Please design the body of a disposable, sterile 50 mL trough for filling multichannel pipettes. It stands directly on a flat bench, our height datum, and must not rock.

- Tips: 12 in a straight row at 9 mm pitch, outer centres 49.5 mm either side of mid-length, ends 1 mm across. They may land off line and must slide to the lowest point at friction 0.4. They can push down with 10 N in total.
- Liquid: 50 mL with 4 mm to the brim; at most 0.5 mL left at 1 mm depth. Aqueous reagents, dilute bleach, brief ethanol, 4 to 60 °C.
- Handling: pinched across the width with 5 N when full. Empty bodies nest at no more than 15 mm pitch and must not wedge.
- Top face: 70 x 10 mm flat for writing, plus 35 x 7 mm for a changeable mark.
- Room: 175 x 85 x 30 mm.

It is gamma sterilised in a film bag. We need 3 million a year, as light and cheap as possible.

Low mass and 3 million a year point to one skin of white HIPS, thermoformed from 1.1 mm sheet to a mean wall of 0.5 mm, as forming stretches the sheet to about 2.1 times its area.

The long walls lean 35° from upright and end in a floor falling at 30°. Its slope of 0.58 beats the friction of 0.4, so tips slide into the 2 mm radius channel. The channel is level for 104.4 mm against the 100 mm row, and holds 0.3 mL at 1 mm depth.

The body stands on a 156 x 77 mm flange, with the channel's underside 0.5 mm clear of the bench so that it does not rock. The basin sits 4.5 mm behind the middle, which leaves a front band about 12 mm flat for writing and a 0.2 mm deep marking panel.

The skirt has 4° of draft. Ledges in its four corners stop the nested bodies at about 13.2 mm pitch, with 0.4 mm between skirts. Their undercut stays under 0.5 mm so that the warm part strips off the tool.

The model, in FreeCAD:

```python
"""Reservoir."""

from math import cos, radians, sin, tan

import FreeCAD as App
import Part
from FreeCAD import Vector

WALL = 0.5  # mean wall of the formed sheet, from 0.7 at the rim to 0.3 in the last corners
HEIGHT = 27
FLANGE_L, FLANGE_W, FLANGE_R = 156, 77, 7.5
RIM_L, RIM_W, RIM_R = 141.5, 63.5, 7.5
DRAFT = 4  # nested skirts stay apart even where the sheet has thinned only to 0.7
EDGE_R, BLEND_R = 1.3, 1
BASIN_Y = 4.5
MOUTH_L, MOUTH_W, MOUTH_R = 131, 44, 4.5
SIDE_ANGLE, END_ANGLE = 35, 26  # the front slope and left end wall mirror their opposites
CORNER_R = 1.5
FLOOR_FALL, CHANNEL_R = 30, 2  # tips slide down the floor into a rounded channel
BENCH_GAP = 0.5  # the channel stays clear of the bench, so that the shell stands on its flange and does not rock
CHANNEL_Z = BENCH_GAP + WALL
LEDGE_Z, LEDGE_FALL, ROOT_R = 14, 25, 0.3
NOTCH_DEPTH, NOTCH_LEAN = 1.25, 2.5  # an undercut of 0.5, as much as strips off the tool
PANEL_L, PANEL_W, PANEL_R = 39, 9, 1
PANEL_DEPTH = 0.2
PANEL_X, PANEL_Y = -44.5, -25.5


def run(rise, angle):
    return rise * tan(radians(angle))


def across(depth, angle):
    return depth / cos(radians(angle))


def rounded_rectangle(length, width, radius, z):
    """A level wire, centred on the z axis."""
    x, y = length / 2 - radius, width / 2 - radius
    centres = [Vector(x, y, z), Vector(-x, y, z), Vector(-x, -y, z), Vector(x, -y, z)]
    arcs = [Part.makeCircle(radius, c, Vector(0, 0, 1), 90 * i, 90 * i + 90) for i, c in enumerate(centres)]
    edges = []
    for arc, following in zip(arcs, arcs[1:] + arcs[:1]):
        edges += [arc, Part.makeLine(arc.Vertexes[-1].Point, following.Vertexes[0].Point)]
    return Part.Wire(edges)


def basin(depth):
    """The room for the liquid, grown by depth."""
    length = MOUTH_L + 2 * across(depth, END_ANGLE)
    width = MOUTH_W + 2 * across(depth, SIDE_ANGLE)
    mouth = rounded_rectangle(length, width, MOUTH_R + depth, HEIGHT)
    foot = rounded_rectangle(length - 2 * run(HEIGHT, END_ANGLE), width - 2 * run(HEIGHT, SIDE_ANGLE),
                             CORNER_R + depth, 0)
    room = Part.makeLoft([mouth, foot], True, True)

    # Sloping floor with its channel
    radius = CHANNEL_R + depth
    axis_z = CHANNEL_Z + CHANNEL_R
    apex = axis_z - across(radius, FLOOR_FALL)
    edge = apex + run(MOUTH_W, FLOOR_FALL)
    side = radius * sin(radians(FLOOR_FALL))
    low = axis_z - radius * cos(radians(FLOOR_FALL))
    left, right = Vector(-MOUTH_L, -side, low), Vector(-MOUTH_L, side, low)
    channel = Part.Arc(left, Vector(-MOUTH_L, 0, axis_z - radius), right).toShape()
    slopes = Part.makePolygon([right, Vector(-MOUTH_L, MOUTH_W, edge), Vector(-MOUTH_L, MOUTH_W, 2 * HEIGHT),
                               Vector(-MOUTH_L, -MOUTH_W, 2 * HEIGHT), Vector(-MOUTH_L, -MOUTH_W, edge), left])
    floor = Part.Face(Part.Wire([channel] + slopes.Edges))
    room = room.common(floor.extrude(Vector(2 * MOUTH_L, 0, 0)))

    # All around the floor, but not along the channel
    outline = [e for e in room.Edges
               if max(v.Z for v in e.Vertexes) < HEIGHT / 2
               and (e.Length < MOUTH_W or abs(e.CenterOfMass.y) > radius)]
    return room.makeFillet(BLEND_R + depth, outline)


def notches(depth):
    """The corner cuts that leave the stacking ledges, grown by depth."""
    root = RIM_R + run(HEIGHT - LEDGE_Z, DRAFT) - NOTCH_DEPTH
    y = -2 * RIM_R
    lean, fall = radians(NOTCH_LEAN), radians(LEDGE_FALL)
    # Normals of the notch's wall and ledge, out of the cut
    wall = Vector(-cos(lean), 0, sin(lean))
    ledge = Vector(-sin(fall), 0, -cos(fall))
    middle = wall + ledge
    centre = Vector(root, y, LEDGE_Z) - middle * (ROOT_R / (1 + wall.dot(ledge)))
    middle.normalize()
    radius = ROOT_R + depth
    start, end = centre + wall * radius, centre + ledge * radius
    arc = Part.Arc(start, centre + middle * radius, end).toShape()
    sides = Part.makePolygon([end,
                              Vector(root + RIM_R, y, LEDGE_Z - run(RIM_R, LEDGE_FALL)) + ledge * depth,
                              Vector(root + RIM_R, y, HEIGHT),
                              Vector(root + run(HEIGHT - LEDGE_Z, NOTCH_LEAN), y, HEIGHT) + wall * depth,
                              start])
    cut = Part.Face(Part.Wire([arc] + sides.Edges)).extrude(Vector(0, 4 * RIM_R, 0))

    corner_x, corner_y = RIM_L / 2 - RIM_R, RIM_W / 2 - RIM_R
    cuts = []
    for sx, sy, angle in [(1, 1, 45), (-1, 1, 135), (-1, -1, 225), (1, -1, 315)]:
        diagonal = App.Placement(Vector(sx * corner_x, sy * corner_y, 0), App.Rotation(Vector(0, 0, 1), angle))
        cuts.append(cut.transformed(diagonal.toMatrix()))
    return Part.Compound(cuts)


def form(depth):
    """The solid under the sheet: depth 0 reaches its upper face, depth WALL its underside, which lies on the tool."""
    flare = run(HEIGHT, DRAFT) - across(depth, DRAFT)
    top = HEIGHT - depth
    top_flare = flare - run(top, DRAFT)

    # Skirt, basin and rim
    body = Part.makeLoft([rounded_rectangle(RIM_L + 2 * flare, RIM_W + 2 * flare, RIM_R + flare, 0),
                          rounded_rectangle(RIM_L + 2 * top_flare, RIM_W + 2 * top_flare, RIM_R + top_flare, top)],
                         True, True)
    body = body.cut(basin(depth).translated(Vector(0, BASIN_Y, 0)))
    rim = [e for e in body.Edges if abs(e.CenterOfMass.z - top) < 1e-3]
    body = body.makeFillet(EDGE_R - depth, rim)

    # Flange
    plate = Part.Face(rounded_rectangle(FLANGE_L, FLANGE_W, FLANGE_R, -WALL))
    body = body.fuse(plate.extrude(Vector(0, 0, 2 * WALL - depth)))
    flange = [f for f in body.Faces if abs(f.CenterOfMass.z - (WALL - depth)) < 1e-3][0]
    inner_wire = min(flange.Wires, key=lambda w: w.Length)
    body = body.makeFillet(BLEND_R + depth, inner_wire.Edges)

    # Stacking notches
    body = body.cut(notches(depth))
    outlines = [e for e in body.Edges
                if LEDGE_Z - 2 < e.CenterOfMass.z < HEIGHT - 2
                and abs(e.CenterOfMass.x) > RIM_L / 2 - RIM_R + 1
                and abs(e.CenterOfMass.y) > RIM_W / 2 - RIM_R + 1
                and type(e.Curve) is not Part.Line]
    outlines.sort(key=lambda e: e.CenterOfMass.z)  # each fillet starts and closes at its ledge
    body = body.makeFillet(EDGE_R - depth, outlines)

    # Marking panel
    panel = Part.makeLoft([rounded_rectangle(PANEL_L, PANEL_W, PANEL_R, top),
                           rounded_rectangle(PANEL_L - 2 * PANEL_DEPTH, PANEL_W - 2 * PANEL_DEPTH,
                                             PANEL_R - PANEL_DEPTH, top - PANEL_DEPTH)], True, True)
    return body.cut(panel.translated(Vector(PANEL_X, PANEL_Y, 0)))


reservoir = form(0).cut(form(WALL))  # hollow underside

result = reservoir
Part.show(result)
```
